This part steers a falling lid onto a moving can, and is swapped with the can size; 30 a year for the first can. Can and lid are obround, 80 mm wide and 106 long. Heights count from the can's rim, positions from the lid's middle, with x the way the cans go. Two worms, 64 mm in diameter, release the lid at height 11; their axes lie 70 mm to either side. Four 12 mm magazine rods with M4 threads end at 10.5, at x ±42 and 36.35 to each side, and this part keeps them in place. It also holds an M12×1 sensor that looks down at x −74, and a hinged shoe 12 mm thick, on 4 mm cross pins at x 67 and 80, height 20. The shoe reaches down from x 62 onward.

The lid falls through an obround opening 81.8 × 107.8 mm, so it has 0.9 mm all round and can hardly turn. Along both sides, lips 82 mm apart reach 2 mm below the rim and keep lid and can in line until they meet.

The piece is milled from 6061 plate in three set-ups and anodised. Its plate lies between 7 and 10.5 mm above the rim, so cans pass freely below. Under the worms the top is lowered by 1 mm over a length of 50, which leaves them 1.5 mm.

The rods stand on the plate and are held by countersunk M4 screws from below, so no head can catch a can. Changing the guide also spaces the rods for the new lid.

A boss 15.5 mm high at each end gives length to the sensor's thread and to the pins. A slot 12.6 mm wide, open at the end, lets the shoe through.

The model, in build123d:

```python
"""Lid guide. A change part that spaces the four rods for its lid, and whose lips keep the falling lid over the can. z = 0 is the can's rim."""

import math
from build123d import *

X, Y, Z = Vector(1, 0, 0), Vector(0, 1, 0), Vector(0, 0, 1)
DOWN = (Align.CENTER, Align.CENTER, Align.MAX)
CUT = Mode.SUBTRACT
SIDES = (-1, 1)  # front and rear, or left and right
CLEAR = {4: 4.5, 5: 5.5, 6: 6.6, 8: 9, 10: 11, 12: 13.5}
SUNK_HEAD = 2.24  # ISO 10642 head, in diameters
SLIP = 0.02  # the play of a spigot or dowel, and as much grip where a dowel is pressed in
CAN_ACROSS = 80
CAN_ALONG = 106
CAN_FLAT = CAN_ALONG - CAN_ACROSS
RAIL_Y = CAN_ACROSS / 2 + 1
GUIDE_L, GUIDE_LIP, GUIDE_BOSS, GUIDE_RELIEF = 172, 4, (25, 30), 12
GUIDE_Z = (-2, 7, 10.5, 26)  # from the can's rim: the lips' edge, the plate's faces, the bosses' top
WORM_ROOM_L, WORM_ROOM_DEEP = 50, 1  # the guide's top is relieved under the worms
CAN_EYE_X = -74
PRESSER_T = 12
PRESSER_SLOT_X = 56.5
PRESSER_PIN_D = 4
PRESSER_PIN_X = (67, 80)
PRESSER_PIN_Z = 20
MAGAZINE_D = 12
MAGAZINE_X = 42
MAGAZINE_Y = math.sqrt(((CAN_ACROSS + MAGAZINE_D + 1) / 2) ** 2 - (MAGAZINE_X - CAN_FLAT / 2) ** 2)
MAGAZINE = [Vector(a * MAGAZINE_X, b * MAGAZINE_Y) for a in SIDES for b in SIDES]


def on(origin, z=Z, x=None):
    """The place at origin whose axes point along z and x."""
    return Plane(origin, x_dir=x or (Y if abs(z.X) > 0.9 else X), z_dir=z).location


def half_section(*points):
    """Half the section of a turned piece, from (radius, z) corners."""
    return Face(Wire.make_polygon([(r, 0, z) for r, z in points]))


def block(xs, ys, zs, mode=Mode.ADD):
    with Locations((sum(xs) / 2, sum(ys) / 2, sum(zs) / 2)):
        Box(abs(xs[1] - xs[0]), abs(ys[1] - ys[0]), abs(zs[1] - zs[0]), mode=mode)


def window(xs, ys, r=0, mode=CUT):
    with Locations((sum(xs) / 2, sum(ys) / 2)):
        size = abs(xs[1] - xs[0]), abs(ys[1] - ys[0])
        RectangleRounded(*size, r, mode=mode) if r else Rectangle(*size, mode=mode)


def at_height(z, spots):
    return [Pos(*tuple(p)[:2], z) for p in spots]


def drilled(d, depth, places):
    with Locations(*places):
        Cylinder(d / 2, depth, align=DOWN, mode=CUT)


def countersunk(d, depth, places):
    r, head = CLEAR[d] / 2, SUNK_HEAD * d / 2
    with Locations(*places):
        add(Solid.revolve(half_section((0, 0), (head, 0), (r, r - head), (r, -depth), (0, -depth)), 360, Axis.Z), mode=CUT)


PRESSER_SLOT = (PRESSER_SLOT_X, GUIDE_L / 2 + 10), (-PRESSER_T / 2 - 0.3, PRESSER_T / 2 + 0.3)

(edge, under, over, top), (boss_l, boss_w), x = GUIDE_Z, GUIDE_BOSS, GUIDE_L / 2
with BuildPart() as guide:
    block((-x, x), (-RAIL_Y - GUIDE_LIP, RAIL_Y + GUIDE_LIP), (edge, over))
    for s in SIDES:
        block((s * (x - boss_l), s * x), (-boss_w / 2, boss_w / 2), (over, top))
    block((-x, x), (-RAIL_Y, RAIL_Y), (edge, under), CUT)
    block((-WORM_ROOM_L / 2, WORM_ROOM_L / 2), (-RAIL_Y - GUIDE_LIP, RAIL_Y + GUIDE_LIP), (over - WORM_ROOM_DEEP, over), CUT)
    with BuildSketch():
        SlotCenterToCenter(CAN_FLAT, 2 * RAIL_Y - 0.2)
        window(*PRESSER_SLOT, 4.5, Mode.ADD)
    extrude(amount=top, mode=CUT)
    drilled(GUIDE_RELIEF, under - edge, at_height(under, MAGAZINE))  # room for the countersink
    countersunk(4, over - under, [on(p + Z * under, -Z) for p in MAGAZINE])
    drilled(12, top, [Pos(CAN_EYE_X, 0, top)])  # M12 x 1, for the can sensor
    drilled(PRESSER_PIN_D - SLIP, boss_w, [on((u, boss_w / 2, PRESSER_PIN_Z), Y) for u in PRESSER_PIN_X])

result = guide.part
```
